Three scissor units stand side by side under one lift deck. Where the load is uneven, these parts pass lifting force from one unit's outer arm to the next, so that all rise together.

Requirements, from the arms' middle pivot:
- The facing arms are parallel steel plates, 20 mm thick and 182 mm apart. They are 130 mm deep at the pivot and 67 mm deep 870 mm from it.
- Three parts join each pair of arms, welded on and centred along the arm at -820, -250 and +280 mm.
- The outermost pass up to 20 kN square to the arm, without letting the arms shift noticeably.
- Pins are driven in from the gap at the pivot, which must stay free.
- The frame is painted after welding.
- Two gaps per lift, 180 parts a year.

The joint works like a short beam held at both ends, so a closed section suits it. A 100 x 60 x 5 mm hollow section in S355 lies with its 100 mm side along the arm. Across the arm its 60 mm fits even at the thin end, where 67 mm leave about 3.5 mm on each side for the weld.

The force bends it by 20 kN x 91 mm = 1.8 kN m. With a section modulus of about 27,600 mm³ that is 66 MPa, well below the steel's yield point of 355 MPa. One end shifts against the other by about 0.06 mm in bending and 0.08 mm in shear, so the tube is stiff enough too.

It is sawn square to 182 mm and needs no other shaping. The arms close both ends, so a 4 mm hole in the middle of one wide face lets hot air out while the last weld is closed.

The part in FreeCAD (millimetres):

```python
"""Link tube."""

import FreeCAD as App
import Part
from FreeCAD import Vector

LIFT_X = 100
UNIT_X = [LIFT_X + 990 * k for k in (-1, 0, 1)]
VENT_D = 4
ARM_THICK = 20
OUTER_X = 384
CROSS_TUBE = (100, 60)
CROSS_WALL = 5


def rounded_bar(w, h, r, length):
    """Solid bar along X, about its middle, with its long edges rounded."""
    bar = Part.makeBox(length, w, h, Vector(-length / 2, -w / 2, -h / 2))
    long_edges = [e for e in bar.Edges if e.BoundBox.XLength > length / 2]
    return bar.makeFillet(r, long_edges)


def steel_tube(w, h, wall, length):
    """Cold-formed hollow section along X, about its middle."""
    outer = rounded_bar(w, h, 1.5 * wall, length)
    inner = rounded_bar(w - 2 * wall, h - 2 * wall, 0.5 * wall, length)
    return outer.cut(inner)


def vented_tube(w, h, wall, length):
    tube = steel_tube(w, h, wall, length)
    vent = Part.makeCylinder(VENT_D / 2, 2 * wall, Vector(0, 0, -h / 2))
    return tube.cut(vent)


LINK_TUBE_L = UNIT_X[1] - UNIT_X[0] - 2 * (OUTER_X + ARM_THICK)

result = vented_tube(*CROSS_TUBE, CROSS_WALL, LINK_TUBE_L)
Part.show(result)
```
